Users load vials through a door that drops open by 90° at the front of an autosampler. Design the door leaf.

Zero is the lower left corner of its opening, in the plane of the neighbouring faces; x right, z up, y back into the cabinet. The opening is 172 x 201 mm, and the cabinet's steel front is at y = 75.

The bought friction hinge (0.8 N m, with stops) has its pin along x, at y 13, z 10, from x 36 to 136. Its moving leaf is 2 thick and rises from the pin; the leaf's front face is at y = 12, with holes for M5 screws at x 51 and 121, z 25. Its fixed leaf runs straight back from the pin, and the door swings past it.

A groove on the neighbours at z 115 should carry on across. People pull the door open with wet gloves and lean on it when it is open. 2,000 a year.

The hinge fixes most of the lower half; the hand decides the upper half. I mould the leaf in flame-retardant ABS as a shell with 3 mm walls, 35 deep, 169 x 196.5 at its rim.

Two posts end at y = 12, where the hinge leaf lies on them. Each holds an M5 heat-set insert, 8 long, which just fits in front of the leaf. Someone leaning on the open door bends it at the hinge, so eight ribs, 1.5 thick at their free edges and 1.7 at the root, run up from there behind the face. At 56% of the wall's thickness they leave little sink on the outside.

The bottom wall is cut away over 112, so that the door can swing past the fixed leaf. The cut's sides lean 3°, which lets the mould's halves shut on each other without a slide.

Near the top the face steps back 16, and a tab 60 wide stands 11 proud in that recess. Its edges lean 4° toward the hand, so a tab closed all round would leave wet gloves only friction against the hinge's 5 N (0.8 N m at 160 mm). The recess's floor is therefore open under the tab, 52 wide and 19 high from z 151, and the tab's lower wall is left out behind its 3 mm face. A gloved fingertip, about 16 thick, goes in there and hooks up behind the face, over a ridge of 0.5 along its lower edge. The mould's halves shut on each other there too, at 3°.

The part in FreeCAD (millimetres):

```python
"""Sample door. The brief's zero lies at (136, 0, 189) here; the axes run the same way."""

import FreeCAD as App
import Part
from FreeCAD import Vector
from math import radians, sin, tan


def grid(us, vs):
    return [(u, v) for u in us for v in vs]


def around(middle, size):
    return middle - size / 2, middle + size / 2


WALL = 3.0
DRAFT = 0.6
SHUT_OFF = 3
POST_D, INSERT_D, INSERT_LENGTH = 11, 6, 8  # post and seat for an M5 heat-set insert, whose knurl melts into the seat's wall
RIB = 1.5
DOOR_Z, GROOVE_Z = (191, 387.5), 304
DOOR_X, DOOR_RIM = (137.5, 306.5), 35
DOOR_PROFILE = [(0, 180), (0, 333, 4), (16, 342, 10), (16, 361, 10), (3, 371, 4), (10, 395), (50, 395), (50, 180)]
DOOR_TAB = ((192, 252), (359, 376), 5)
HINGE_LENGTH = 100
HINGE_HOLES = grid((-15,), (-35, 35))
SAMPLE_HINGE = (222, 13, 199)


def spot(axis, uv, w):
    u, v = uv[:2]
    return Vector(w, u, v) if axis == "X" else Vector(u, w, v)


def rect(us, vs, r=0):
    return [(us[0], vs[0], r), (us[1], vs[0], r), (us[1], vs[1], r), (us[0], vs[1], r)]


def corners(points):
    return zip(points[-1:] + points[:-1], points, points[1:] + points[:1])


def sketch(axis, points, w):
    """A closed outline across the axis at w, with its rounded corners."""
    bends = []
    for before, corner, after in corners(points):
        start = middle = end = tip = spot(axis, corner, w)
        r = corner[2] if len(corner) > 2 else 0
        if r:
            a = (spot(axis, before, w) - tip).normalize()
            b = (spot(axis, after, w) - tip).normalize()
            half = a.getAngle(b) / 2
            start, end = tip + a * (r / tan(half)), tip + b * (r / tan(half))
            middle = tip + (a + b).normalize() * (r / sin(half) - r)
        bends.append((start, middle, end))
    edges = []
    for (start, middle, end), following in zip(bends, bends[1:] + bends[:1]):
        if (end - start).Length > 1e-6:
            edges.append(Part.Arc(start, middle, end).toShape())
        if (following[0] - end).Length > 1e-6:
            edges.append(Part.LineSegment(end, following[0]).toShape())
    return Part.Wire(edges)


def leftward(before, corner, after, by):
    """The corner moved to the left of its path, and whether the path turns left there."""
    a = Vector(corner[0] - before[0], corner[1] - before[1], 0).normalize()
    b = Vector(after[0] - corner[0], after[1] - corner[1], 0).normalize()
    move = Vector(-a.y - b.y, a.x + b.x, 0) * (by / (1 + a.dot(b)))
    return corner[0] + move.x, corner[1] + move.y, a.cross(b).z > 0


def inset(points, by):
    """The outline moved inward, as the inner face of a wall."""
    hand = 1 if sum(p[0] * q[1] - q[0] * p[1] for _, p, q in corners(points)) > 0 else -1
    moved = []
    for before, corner, after in corners(points):
        u, v, left = leftward(before, corner, after, hand * by)
        r = corner[2] if len(corner) > 2 else 0
        moved.append((u, v, r and max(r - by if left == (hand > 0) else r + by, 1)))
    return moved


def prism(points, xs):
    """A side profile extruded along X."""
    return Part.Face(sketch("X", points, xs[0])).extrude(Vector(xs[1] - xs[0], 0, 0))


def drafted(points, base, tip, draft=DRAFT):
    """An extrusion along Y that narrows from base to tip."""
    outline = sketch("Y", points, base)
    end = outline.makeOffset2D(-abs(tip - base) * tan(radians(draft)), 2).Wires[0]
    return Part.makeLoft([outline, end.translated(Vector(0, tip - base, 0))], True)


def cone(point, d0, d1, y0, y1):
    """A cone that runs forward from y0 to y1."""
    return Part.makeCone(d0 / 2, d1 / 2, y0 - y1, spot("Y", point, y0), Vector(0, -1, 0))


def spread(length):
    """What the draft adds to a diameter over this length."""
    return 2 * length * tan(radians(DRAFT))


SAMPLE_BOSSES = [(SAMPLE_HINGE[0] + along, SAMPLE_HINGE[2] - out) for out, along in HINGE_HOLES]


def wider(xs):
    return xs[0] - 8, xs[1] + 8


def groove(xs, z, y):
    return prism([(y - 1, z - 1.3), (y + 1, z - 0.4), (y + 1, z + 0.4), (y - 1, z + 1.3)], xs)


def sample_door_body(wall):
    """A drafted box that opens backward, with its front cut to the side profile, and the tab."""
    xs, zs, face = DOOR_TAB
    box = drafted(inset(rect(DOOR_X, DOOR_Z, 2.5), wall), DOOR_RIM, -1)
    body = box.common(prism(inset(DOOR_PROFILE, wall), around(sum(DOOR_X) / 2, 700)))
    tab = drafted(inset(rect(xs, zs, 2), wall - 1), 20 + wall, face + wall, draft=4)
    return body.fuse(tab).removeSplitter()


def sample_door_notch():
    """The lower wall is cut back for the hinge"""
    return notch(around(SAMPLE_HINGE[0], HINGE_LENGTH + 12), around(DOOR_Z[0], 11), DOOR_RIM, 9)


def sample_door_grip():
    """Opens the recess's floor and the tab's lower wall, so that fingers hook up behind the tab's face; a ridge of 0.5 stays along its lower edge"""
    (a, b), (low, _), face = DOOR_TAB
    return notch((a + WALL, b - WALL), (low - 20, low + 6), DOOR_RIM, face + WALL + 0.5)


def notch(xs, zs, rim, end):
    """An opening from a cover's rim forward through its wall; it leans as far as the mould's halves need to shut on each other."""
    return drafted(rect(xs, zs), rim, end, draft=SHUT_OFF)


cavity = sample_door_body(WALL)
mid_wall = sample_door_body(WALL / 2)
door = sample_door_body(0).cut(cavity)

# Drafted ribs and bosses stand back from the front wall as far as y = tip
tip = SAMPLE_HINGE[1] - 1
stiffeners = [rect(around(SAMPLE_HINGE[0] + along, RIB), (SAMPLE_HINGE[2] + 6, GROOVE_Z - 6)) for along in range(-49, 50, 14)]
ribs = [drafted(outline, tip, 0, draft=-DRAFT).common(mid_wall) for outline in stiffeners]
bosses = [cone(p, POST_D, POST_D + spread(tip), tip, 0).common(mid_wall) for p in SAMPLE_BOSSES]
door = door.fuse(ribs + bosses).removeSplitter()

# Each boss has a seat for an insert and is cored out down to the wall
seat = tip - INSERT_LENGTH
for p in SAMPLE_BOSSES:
    pin = cone(p, INSERT_D, INSERT_D - spread(seat), seat, 0).common(cavity)
    hole = Part.makeCylinder(INSERT_D / 2, INSERT_LENGTH, spot("Y", p, seat), Vector(0, 1, 0))
    door = door.cut(pin).cut(hole)

door = door.cut(groove(wider(DOOR_X), GROOVE_Z, 0))
door = door.cut(sample_door_notch())
door = door.cut(sample_door_grip())

result = door.removeSplitter()
Part.show(result)
```
